Design the outer shell of a small insulated door on a food cabinet; 400 are made a year. It turns on an upright 6 mm pin at its right edge and stands on a collar there. Measured from the pin's axis and the collar's top, the cabinet's frame is 489.5 mm above, and the door's bay reaches 14 mm to the right and 206 mm to the left. As it opens, the door may pass the bay's edge, but the next door begins 19 mm to the right of the axis. A backing panel with 20 mm of insulation closes the shell from behind, its rear face 13 mm behind the axis. A bow handle of 8 mm rod is welded in 176 mm left of the axis, its ends 323 and 415 mm up. A switch magnet sits in the underside, 116 mm left and 3 mm behind the axis; it snaps into an 8 mm hole in sheet of 1 to 1.5 mm. The door is wiped with cleaning agents daily.

Daily cleaning asks for stainless and a front without seams. I fold the shell from one sheet of 1.5 mm 304, the thickest that the magnet snaps into.

It is 210 mm wide and 489 mm high, which leaves half a millimetre under the frame. The front lies 15 mm ahead of the pin, so the shell is 28 mm deep and the insulation fits with about 5 mm to spare. Four bends make the top and bottom flanges and a bevel 7 mm deep and 12 mm high at each. The sides stay open, as the backing panel closes them.

Both flanges have a 6.3 mm hole for the pin, so the door turns freely and comes off when the pin is drawn. As it opens, its front corner, 9 mm right of the axis and 15 mm ahead, sweeps 17.5 mm to the right and clears the next door by 1.5 mm. The handle's holes are 8.2 mm, for welding from behind where no bead shows. The lower flange alone has the magnet's 8 mm hole.

The model, in build123d:

```python
"""Door skin. hinge is 1 where the pin is on the right, -1 on the left.
x = 0 is the door's middle, y = 0 its front face with y toward the rear, and z = 0 the floor:
the pin's axis stands at x = 96, y = 15, and the collar's top at z = 321."""

from build123d import *

SKIN = 1.5
CAB_WIDE = 210
DOOR_THICK, DOOR_Z, DOOR_TOP, DOOR_BEVEL = 28, 321, 810, (7, 12)
PIVOT_IN, PIVOT_Y, PIN = 9, 15, 6
PULL_IN = 25
PULL_Z = 690
PULL_LONG = 92
PULL_ROD = 8
SUNK_IN, SUNK_Z, SUNK_WIDE, SUNK_HIGH = 52, 696, 54, 108
DOOR_SWITCH = (-20, 21)
KEY_HOLE = 8
DOOR_KEY = (DOOR_SWITCH[0], 18)
CUT = Mode.SUBTRACT
PLANES = {"x": Plane.YZ, "y": Plane.XZ, "z": Plane.XY}
WAYS = {"x": (1, 0, 0), "y": (0, 1, 0), "z": (0, 0, 1)}
THROUGH = (-5000, 5000)


def both(size, middle=0):
    return middle - size / 2, middle + size / 2


def grid(us, vs):
    return [(u, v) for u in us for v in vs]


def outline(corners):
    """A sketch through corners (u, v), or (u, v, radius) where one is rounded."""
    with BuildSketch() as sketch:
        Polygon(*[c[:2] for c in corners], align=None)
        for u, v, radius in (c for c in corners if len(c) == 3 and c[2]):
            fillet(sketch.vertices().sort_by_distance((u, v, 0))[0], radius)
    return sketch.sketch


def circles(d, spots=((0, 0),)):
    with BuildSketch() as sketch:
        with Locations(*spots):
            Circle(d / 2)
    return sketch.sketch


def oblongs(wide, high, spots=((0, 0),), radius=0):
    with BuildSketch() as sketch:
        with Locations(*spots):
            if 2 * radius >= min(wide, high):
                SlotOverall(max(wide, high), min(wide, high), rotation=90 * (high > wide))
            elif radius:
                RectangleRounded(wide, high, radius)
            else:
                Rectangle(wide, high)
    return sketch.sketch


def beside(path, gap):
    """The path moved gap to its left."""
    points = [Vector(*p[:2]) for p in path]
    lefts = [Vector(a.Y - b.Y, b.X - a.X).normalized() for a, b in zip(points, points[1:])]
    moved = [p + (m + n) * (gap / (1 + m.dot(n))) for p, m, n in zip(points, lefts[:1] + lefts, lefts + lefts[-1:])]
    return [(p.X, p.Y) for p in moved]


def strip(path, t):
    """The section of a folded sheet whose metal lies left of the path. The inner radius of a bend is t, or a corner's third number."""
    near, far = [p[:2] for p in path], beside(path, t)
    for k in range(1, len(path) - 1):
        a, b, c = (Vector(*p[:2]) for p in path[k - 1:k + 2])
        inner, left = (*path[k], t)[2], (b - a).cross(c - b).Z > 0
        near[k], far[k] = (*near[k], inner + t * left), (*far[k], inner + t * (not left))
    return outline(near + far[::-1])


def pad(sketch, axis, span, mode=Mode.ADD):
    """Extrudes a sketch over span. Along x its coordinates are (y, z), along y (x, z), along z (x, y); axis may be a Plane."""
    plane, way = (axis, axis.z_dir) if isinstance(axis, Plane) else (PLANES[axis], Vector(WAYS[axis]))
    extrude(Pos(way * min(span)) * (plane.location * sketch), amount=abs(span[1] - span[0]), dir=way, mode=mode)


def holes(d, axis, spots=((0, 0),), span=THROUGH):
    pad(circles(d, spots), axis, span, CUT)


def door_path(rise):
    top, (deep, high) = DOOR_TOP + rise, DOOR_BEVEL
    return [(DOOR_THICK, top), (deep, top), (0, top - high), (0, DOOR_Z + high), (deep, DOOR_Z), (DOOR_THICK, DOOR_Z)]


wide = CAB_WIDE
rise = 0
sunk = False
hinge = 1

with BuildPart() as part:
    pad(strip(door_path(rise), SKIN), "x", both(wide))
    holes(PIN + 0.3, "z", [(hinge * (wide / 2 - PIVOT_IN), PIVOT_Y)])
    holes(KEY_HOLE, "z", [DOOR_KEY], (DOOR_Z, DOOR_Z + SKIN))
    if sunk:
        pad(oblongs(SUNK_WIDE - 10, SUNK_HIGH - 10, [(hinge * (SUNK_IN - wide / 2), SUNK_Z)], 4), "y", THROUGH, CUT)
    else:
        holes(PULL_ROD + 0.2, "y", grid([PULL_IN - wide / 2], both(PULL_LONG, PULL_Z + rise)))

result = part.part
```
